Front bumper for a toy fire truck, 60,000 a year. It meets walls and table legs first: 0.65 kg at 1.34 m/s, so 0.6 J. Coordinates in mm: x from the middle plane, y rear from the middle axle, z from the ground. The cab above starts at z 42.5, with its front at y −163.4 and sides at x ±43.5. A lip below ends at z 16.8, and the cab's doors begin at y −147. Below the doors, the skirts of the two arms start at y −145.8, behind the bumper's ends; a rib on each, outside x ±43.8, reaches forward to y −147.6. Behind is a frame wall at y −154 with holes at x ±23.5, z 27 for 2.2×8 screws from the rear. Two blue lenses need windows 11.4 by 8.2, from x 29.45 to 40.85 and z 22.4 to 30.6 on each side. The grille hangs into the top edge, down to z 39.5, 51.2 wide there. It should show a tow bar, a winch and steps.

At 0.6 J a knock, the bumper should flex and pass the push into the frame. It is a shell of ABS, 1.8 mm thick measured level, that wraps round both corners and ends 0.3 mm behind the door line, 0.9 mm short of the arms' skirts. The lower edge slopes back, and is only 1.1 mm thick square to its face. Above and below it leaves 0.2 to 0.4 mm to cab and lip.

Two posts of 4.4 mm run back to the frame wall at y −154 and take the screws from behind, so no heads show. They also carry the push straight to the frame.

The two steps stand about 3 mm ahead of the skin and take the first touch from a wall. Each is only 6.4 mm wide, so a table leg can miss them and strike the tow bar, a lens or the skin. Tow bar and winch rise from recesses and end at least 2 mm behind the steps. Everything on the front faces forward, so the relief comes out of the mould in one straight pull. The lens windows taper inward, and the top edge is cut out round the grille with 0.2 mm to spare.

The part in build123d (millimetres):

```python
"""Bumper."""

import functools
import math
from build123d import *

DRAFT = 0.7
PILOT = 1.75
BOSS = 4.4
DOOR_Y = -147
LAMP_AT = (34.5, 26.5)
LENS_GATE_X = 31.5  # a nick in the bumper clears the gate mark of each lens
BUMPER_SCREW = (23.5, 27)
FRAME_FRONT = -154


def spot(axis, level, u, v):
    """The point (u, v) of a sketch that lies across an axis: (y, z) across x, (x, z) across y, (x, y) across z."""
    return Vector({"x": (level, u, v), "y": (u, level, v), "z": (u, v, level)}[axis])


def inset(points, by):
    """The outline moved inward: by one distance, or by one for each side. A point is (u, v) or (u, v, corner radius)."""
    corners = [complex(*p[:2]) for p in points]
    sides = list(zip(corners, corners[1:] + corners[:1]))
    hand = math.copysign(1, sum((a.conjugate() * b).imag for a, b in sides))
    ways = [(b - a) / abs(b - a) for a, b in sides]
    by = by if isinstance(by, list) else [by] * len(points)
    moved = []
    for k, point in enumerate(points):
        before, after = ways[k - 1], ways[k]
        a, b = corners[k] + 1j * hand * before * by[k - 1], corners[k] + 1j * hand * after * by[k]
        bend = (before.conjugate() * after).imag
        meet = a + before * ((b - a).conjugate() * after).imag / bend if abs(bend) > 1e-9 else b
        radius = [max(r - math.copysign(1, bend * hand) * min(by[k - 1], by[k], key=abs), 0.15) for r in point[2:] if r]
        moved.append((meet.real, meet.imag, *radius))
    return moved


def outline(axis, level, points):
    """A closed wire of lines and corner arcs."""
    corners, edges, ends = [spot(axis, level, *p[:2]) for p in points], [], []
    for k, point in enumerate(points):
        corner, radius = corners[k], point[2] if len(point) > 2 else 0
        back, on = (corners[k - 1] - corner).normalized(), (corners[(k + 1) % len(points)] - corner).normalized()
        half = math.radians(back.get_angle(on)) / 2
        reach = radius / math.tan(half)
        crown = corner + (back + on).normalized() * (radius / math.sin(half) - radius) if radius else None
        ends.append((corner + back * reach, crown, corner + on * reach))
    for (start, crown, end), following in zip(ends, ends[1:] + ends[:1]):
        if crown is not None:
            edges.append(Edge.make_three_point_arc(start, crown, end))
        if (following[0] - end).length > 1e-6:
            edges.append(Edge.make_line(end, following[0]))
    return Wire(edges)


def stack(axis, *sections, smooth=False):
    """A loft through sections (level, outline)."""
    return Solid.make_loft([outline(axis, level, points) for level, points in sections], ruled=not smooth)


def pad(axis, root, tip, points, draft=DRAFT):
    """An outline drawn at the level root and extruded to the level tip, with draft."""
    if not draft:
        return Solid.extrude(Face(outline(axis, root, points)), spot(axis, tip - root, 0, 0))
    return stack(axis, (root, points), (tip, inset(points, abs(tip - root) * math.tan(math.radians(draft)))))


def rect(u0, u1, v0, v1, radius=0):
    return [(u0, v0, radius), (u1, v0, radius), (u1, v1, radius), (u0, v1, radius)]


def both(half):
    """An outline from its half at u > 0."""
    return half + [(-p[0], *p[1:]) for p in reversed(half) if p[0]]


def brick(x0, x1, y0, y1, z0, z1):
    return Solid.make_box(abs(x1 - x0), abs(y1 - y0), abs(z1 - z0), Plane((min(x0, x1), min(y0, y1), min(z0, z1))))


def peg(axis, root, tip, u, v, d, draft=0.0, end=None):
    """A round boss or hole, d across at the level root; it narrows by its draft, or to the diameter end."""
    plane, length = Plane(spot(axis, root, u, v), z_dir=spot(axis, tip - root, 0, 0)), abs(tip - root)
    end = end or d - 2 * length * math.tan(math.radians(draft))
    return Solid.make_cone(d / 2, end / 2, length, plane) if end != d else Solid.make_cylinder(d / 2, length, plane)


def pair(*shapes):
    """Features of the left side, and their mirror images on the right."""
    return [*shapes, *(shape.mirror(Plane.YZ) for shape in shapes)]


def join(*shapes):
    add(list(shapes))


def cut(*shapes):
    add(list(shapes), mode=Mode.SUBTRACT)


def keep(shape):
    add(shape, mode=Mode.INTERSECT)


def post(axis, root, tip, u, v, d=BOSS):
    """A screw boss, d across at its tip."""
    return peg(axis, tip, root, u, v, d, -0.5 if abs(tip - root) > 11 else -1)


def grille_outline(gap):
    return inset(both([(25.6, 39.5, 2.5), (28.7, 58.7)]), gap)


@functools.cache
def bumper_skin(wall):
    rows = [(17, 3.4), (18.6, 1.4), (21.5, 0.3), (25, 0), (35.5, 0), (39.6, 0.7), (42.3, 2.6)]
    sections = [(z, inset(both([(0, -164.9, 380), (43, -162.5, 13), (43.3, -144)]),
                          [wall + by, wall + by, -bool(wall), wall + by, wall + by])) for z, by in rows]
    return stack("z", *sections)


def lamp_window(gap):
    x, z = LAMP_AT
    return pad("y", -165, -150, rect(x - 5.05 - gap, x + 6.35 + gap, z - 4.1 - gap, z + 4.1 + gap, 1.4))


face = -164.5
with BuildPart() as bumper:
    join(bumper_skin(0))
    cut(bumper_skin(1.8))
    keep(pad("y", DOOR_Y + 0.3, -170, rect(-50, 50, 17.02, 42.28)))
    # Recesses for tow bar and winch
    join(pad("y", face + 1, face + 3.6, both([(25.4, 31.8), (28, 40)]), 0),
         pad("y", face + 1, face + 3.4, rect(-12.4, 12.4, 20.6, 32), 0))
    cut(pad("y", -170, face + 2, both([(23.8, 33.2, 1.5), (26.4, 39.4), (26.4, 45)]), 0), pad("y", -170, -155, grille_outline(-0.2), 0),
        *(pad("y", -170, face + 1.8, rect(-10.8, 10.8, *z), 0) for z in ((25.8, 31), (22, 24.6))))
    # Tow bar
    join(pad("y", face + 2.1, face - 0.2, rect(-22, 22, 34, 37.2, 1.5), 15),
         *pair(pad("y", face + 2.1, face - 0.7, rect(14.2, 15.6, 33.6, 37.6), 3)))
    # Winch
    join(*(pad("y", face + 1.9, face + 0.3, rect(x - w, x + w, 26.4, 30.4), 12)
           for x, w in ((-7.4, 2.8), (-1.8, 1.6), (1.8, 1.6), (7.4, 2.8))))
    # Steps
    join(*pair(pad("y", face + 0.8, face - 2.8, rect(11.4, 17.8, 27, 28.8), 2),
               pad("y", face + 0.8, face - 1.3, rect(12.6, 16.6, 21.6, 27.1), 4)))
    cut(*pair(lamp_window(0), brick(LENS_GATE_X - 0.6, LENS_GATE_X + 0.6, -164, -160, LAMP_AT[1], LAMP_AT[1] + 4.55),
              *(peg("y", face, face + 1.9, 25.6, z, 2.2) for z in (22.8, 31))))
    join(*pair(post("y", face + 2.4, FRAME_FRONT, *BUMPER_SCREW)))
    cut(*pair(peg("y", FRAME_FRONT, FRAME_FRONT - 7, *BUMPER_SCREW, PILOT)))

result = bumper.part
```
